- Job: joins one side of a 1U server to its fixed rail, slides in it, and takes the technician's pull.
- Datums: chassis side, server's front face, centre line.
- Chassis: M4 threads at 53, 139, 198 and 310 mm; screw heads 8 mm wide and 1.5 mm high.
- Fixed channel: walls 34.6 mm apart inside; lips' inner faces 2.6 mm and web 5.1 mm from the chassis; 29.4 mm clear between the lips.
- In front, an M5 screw 14.05 mm from the chassis holds the server to the rack. Room there: 22.8 mm from the chassis.
- A handle is held by two M3 screws, 11 mm each side of the centre line and 7 mm out; pull 150 N.
- A catch sits inside, on two 2.4 mm rivets at 267 and 275 mm. Nothing may stand out towards the chassis.
- Drawn out, it bears 116 N at the channel's mouth.
- Dry rooms, a few draws a year, 120,000 pieces.

The pull sets the sheet. At 7 mm from the chassis, 150 N bends the 21.5 mm wide floor behind the ear to about 121 MPa in 1.5 mm steel. DC01 may yield from 140 MPa, and 1.2 mm sheet would pass that.

The section is a flat floor for the chassis screws, with walls at 65° up to two wings. These are 34.2 mm over their edges, which gives 0.2 mm a side. They lie 0.4 mm from the web and 0.6 mm from the lips. Their rear corners are cut back 1.5 mm over 6 mm, so that they find the channel.

The ear is bent up in one piece with the floor, 32 mm wide and 19.5 mm high, with a 6 mm hole for the M5 screw. The catch's rivet holes are countersunk on the chassis side.

A progressive die makes it. The running edges are then brushed, and the rail is zinc plated and greased, because steel slides on steel.

The part in CadQuery (millimetres):

```python
"""Inner rail."""

from math import cos, radians, sin
import cadquery as cq

HOLE_COLUMNS = 465.1
CHASSIS_W = 437
PEG_Z = (HOLE_COLUMNS - CHASSIS_W) / 2
T, INNER_T = 1.2, 1.5  # sheet of the outer parts, and of the inner rail, whose ear carries the handle
BEND_R = 1.2
TIGHT_R = 0.8
PLAY = 0.2
SLIDE_T = 6.3  # passes between the chassis and the 450 opening
WEB_Z = SLIDE_T - T
OUTER_W = 37
WEB_PLAY = 0.4
FLUSH_HOLE = 2.5
FLUSH_HEAD = 4.55
FLUSH_CONE = 100
INNER_L, FLOOR_W, INNER_W, WALL_ANGLE = 320, 21.5, OUTER_W - 2 * (T + PLAY), 65
WING_START, WING_LEAD = 4.8, (1.5, 6)
EAR_W, EAR_H, EAR_R, EAR_HOLE = 32, 19.5, 2, 6
EAR_ROOT, EAR = INNER_T + BEND_R + PLAY, [PLAY, (90, BEND_R), EAR_H - INNER_T - BEND_R]
CHASSIS_YS = (53, 139, 198, 310)
CHASSIS_HOLE = 4.5
SIGHT_Y, SIGHT_D = 108, 7.5
PIN_HOLES, PIN_HOLE = [(-6, 7.5), (6, 7.5)], 3
NOTCH_Y, NOTCH_L, NOTCH = 223, 11, [0.5, (WALL_ANGLE, TIGHT_R)]  # a slit through one shoulder
CATCH_Y = 267
CATCH_RIVETS = [(0, 0), (0, 8)]
HANDLE_Z = 7
HANDLE_X = 11
HANDLE_HOLE = 3.4


def joggle(step, angle, radius, t=T):
    """Two opposite bends that offset a sheet by step: the moves, and the length that they span."""
    a, arcs = radians(angle), 2 * radius + t
    slope = (abs(step) - arcs * (1 - cos(a))) / sin(a)
    turn = angle if step > 0 else -angle
    return [(turn, radius), slope, (-turn, radius)], arcs * sin(a) + slope * cos(a)


WALL, WALL_RUN = joggle(WEB_Z - WEB_PLAY - INNER_T, WALL_ANGLE, TIGHT_R, INNER_T)
INNER_SECTION = [FLOOR_W / 2, *WALL, (INNER_W - FLOOR_W) / 2 - WALL_RUN]


def bent(plane, start, moves, t=T, way=1):
    """Section of bent sheet from its underside at start: a number is a straight, (angle, inside radius) a bend up."""

    def step(station, length, turn=0):
        x, y, a = station
        return x + length * cos(a + turn / 2), y + length * sin(a + turn / 2), a + turn

    def face(station, side):
        x, y, a = station
        return start + way * (x - side * sin(a)), y + side * cos(a)

    # stations along the middle of the sheet: start, middle of the bend, end
    legs, here = [], (0, t / 2, 0)
    for move in moves:
        if isinstance(move, tuple):
            half = radians(move[0]) / 2
            chord = 2 * (move[1] + t / 2) * sin(abs(half) / 2)
            middle = step(here, chord, half)
            end = step(middle, chord, half)
        else:
            middle, end = None, step(here, move)
        legs.append((here, middle, end))
        here = end

    # out along the underside, back along the top
    section = plane.moveTo(*face(legs[0][0], -t / 2))
    for _, middle, end in legs:
        if middle:
            section = section.threePointArc(face(middle, -t / 2), face(end, -t / 2))
        else:
            section = section.lineTo(*face(end, -t / 2))
    section = section.lineTo(*face(here, t / 2))
    for begin, middle, _ in reversed(legs):
        if middle:
            section = section.threePointArc(face(middle, t / 2), face(begin, t / 2))
        else:
            section = section.lineTo(*face(begin, t / 2))
    return section.close()


def channel(moves, start, end, t=T):
    """A length of a symmetric section."""
    right, left = (
        bent(cq.Workplane("XZ", origin=(0, end, 0)), 0, moves, t, way).extrude(end - start)
        for way in (1, -1)
    )
    return right.union(left)


root = cq.Workplane("XY", origin=(0, EAR_ROOT, 0)).box(
    FLOOR_W, WING_START - EAR_ROOT, INNER_T, centered=(True, False, False)
)
ear = (
    bent(cq.Workplane("YZ"), EAR_ROOT, EAR, INNER_T, way=-1)
    .extrude(EAR_W / 2, both=True)
    .edges("|Y and >Z")
    .fillet(EAR_R)
)
ear_holes = (
    cq.Workplane("XZ", origin=(0, INNER_T, 0))
    .moveTo(0, PEG_Z)
    .circle(EAR_HOLE / 2)
    .pushPoints([(-HANDLE_X, HANDLE_Z), (HANDLE_X, HANDLE_Z)])
    .circle(HANDLE_HOLE / 2)
    .extrude(INNER_T)
)
floor_holes = (
    cq.Workplane("XY")
    .pushPoints([(0, y) for y in CHASSIS_YS])
    .circle(CHASSIS_HOLE / 2)
    .pushPoints([(0, SIGHT_Y)])
    .circle(SIGHT_D / 2)
    .pushPoints(PIN_HOLES)
    .circle(PIN_HOLE / 2)
    .extrude(WEB_Z, both=True)
)
inner = (
    channel(INNER_SECTION, WING_START, INNER_L, INNER_T)
    .union(root)
    .union(ear)
    .cut(ear_holes)
    .cut(floor_holes)
)

for side in (-1, 1):  # lead-ins of the wings
    x = side * INNER_W / 2
    lead = (
        cq.Workplane("XY")
        .polyline([(x, INNER_L), (x - side * WING_LEAD[0], INNER_L), (x, INNER_L - WING_LEAD[1])])
        .close()
        .extrude(WEB_Z, both=True)
    )
    inner = inner.cut(lead)

notch = bent(
    cq.Workplane("XZ", origin=(0, NOTCH_Y, 0)), FLOOR_W / 2 - NOTCH[0], NOTCH, INNER_T
).extrude(NOTCH_L / 2, both=True)
inner = inner.cut(notch)

# countersunk from the underside; this plane's first axis is Y
result = (
    inner.copyWorkplane(cq.Workplane("YX", origin=(0, CATCH_Y, 0)))
    .pushPoints([(y, x) for x, y in CATCH_RIVETS])
    .cskHole(FLUSH_HOLE, FLUSH_HEAD, FLUSH_CONE)
)
```
